In a precision vise, a fixed nut turns the rotation of a Tr14x3 right-hand lead screw into clamping force, and it has to be renewable. It sits in a 20 mm bore through a hardened post 29 mm thick; measured from the post's jaw-side face, an M8 flat-point screw comes in radially at 14.5 mm, and up to 5 mm of room is free in front, where the sliding jaw stops against the nut. The screw's plain tip, 10.8 mm across, must pass through, clamping pushes the nut towards the post with 9.8 kN and tries to turn it with 12.4 N m, and the post, ground true within 0.005 mm in 100 mm, must not be spread; it runs oiled, near coolant, and 1,500 are needed a year at low cost.

The push towards the post suggests a flange on the jaw side, so that clamping seats the nut. At 22 mm across it bears on about 66 mm² round the bore: 9.8 kN makes 148 MPa, which ductile iron stands. Iron runs well on a steel screw and costs less than bronze.

The seat is 19.97 mm, a slip fit, because a press fit would spread the post. Flange friction resists about 12 N m, and the locking screw bears on a milled flat for the rest. The flat is 9 mm wide, so the M8 screw doesn't keep the flange off its face, and it leaves 1.95 mm of wall over the thread.

Seat, 11 mm bore and thread are turned in one chucking to keep them concentric. An undercut behind the flange lets it sit flat, a reduced nose leads the sleeve in, and both mouths are chamfered for the screw.

CAD program (CadQuery, mm):

```python
"""Sleeve. Origin: the face of the flange that bears on the post."""

from math import radians, tan
import cadquery as cq

LENGTH = 194
FIXED_L, POST_L = 33.5, 29
POST_X = LENGTH - POST_L
BREAK = 0.5
LOCK_X = POST_X + POST_L / 2
PITCH = 3
FLANK = 15
NUT_BORE = 11
NUT_ROOT_D = 14.5
NUT_ROOT_W = 1
JAW_L = 41.5
OPENING = 28.5
SOCKET_DEPTH = 20
FLANGE_D, FLANGE_T = 22, 3.5
SEAT_D, SEAT_PLAY = 20, 0.03  # slip fit, which leaves the ground body true
SEAT_NOSE_D, SEAT_NOSE_L = SEAT_D - 0.8, 1.5  # its lead-in
MOUTH_D = 15
UNDERCUT_D, UNDERCUT_W = SEAT_D - 0.6, 2  # lets the flange seat
FLAT_W, FLAT_AT = 9, SEAT_D / 2 - 0.8  # the locking screw bears on this flat, so far from the axis
JAW_X = FIXED_L + OPENING
TIP_X = JAW_X + JAW_L - SOCKET_DEPTH
NUT_PHASE = (TIP_X - POST_X + PITCH / 2) % PITCH


def thread_turn(root_d, open_d, root_w):
    """One turn of the trapezoidal groove, from its root out past the crest."""
    open_w = root_w + abs(open_d - root_d) * tan(radians(FLANK))
    helix = cq.Wire.makeHelix(PITCH, PITCH, root_d / 2)
    return (
        cq.Workplane("XZ")
        .polyline([(root_d / 2, -root_w / 2), (open_d / 2, -open_w / 2), (open_d / 2, open_w / 2), (root_d / 2, root_w / 2)])
        .close()
        .sweep(cq.Workplane(obj=helix), isFrenet=True)
    )


mouth = (MOUTH_D - NUT_BORE) / 2 * tan(radians(30))
groove = thread_turn(NUT_ROOT_D, NUT_BORE - 0.4, NUT_ROOT_W)
r = (SEAT_D - SEAT_PLAY) / 2
sleeve = (
    cq.Workplane("XZ")
    .polyline([
        (MOUTH_D / 2, -FLANGE_T), (FLANGE_D / 2 - BREAK, -FLANGE_T), (FLANGE_D / 2, BREAK - FLANGE_T), (FLANGE_D / 2, 0),
        (UNDERCUT_D / 2, 0), (UNDERCUT_D / 2, UNDERCUT_W), (r, UNDERCUT_W), (r, POST_L - SEAT_NOSE_L),
        (SEAT_NOSE_D / 2, POST_L), (MOUTH_D / 2, POST_L), (NUT_BORE / 2, POST_L - mouth), (NUT_BORE / 2, mouth - FLANGE_T),
    ])
    .close()
    .revolve(360, (0, 0, 0), (0, 1, 0))
)
flat = (
    cq.Workplane("XZ")
    .workplane(offset=FLAT_AT)
    .center(0, LOCK_X - POST_X)
    .rect(SEAT_D, FLAT_W)
    .extrude(SEAT_D / 2)
)
sleeve = sleeve.cut(flat)
for turn in range(-3, int(POST_L / PITCH) + 2):
    sleeve = sleeve.cut(groove.translate((0, 0, NUT_PHASE + turn * PITCH)))

result = sleeve
```
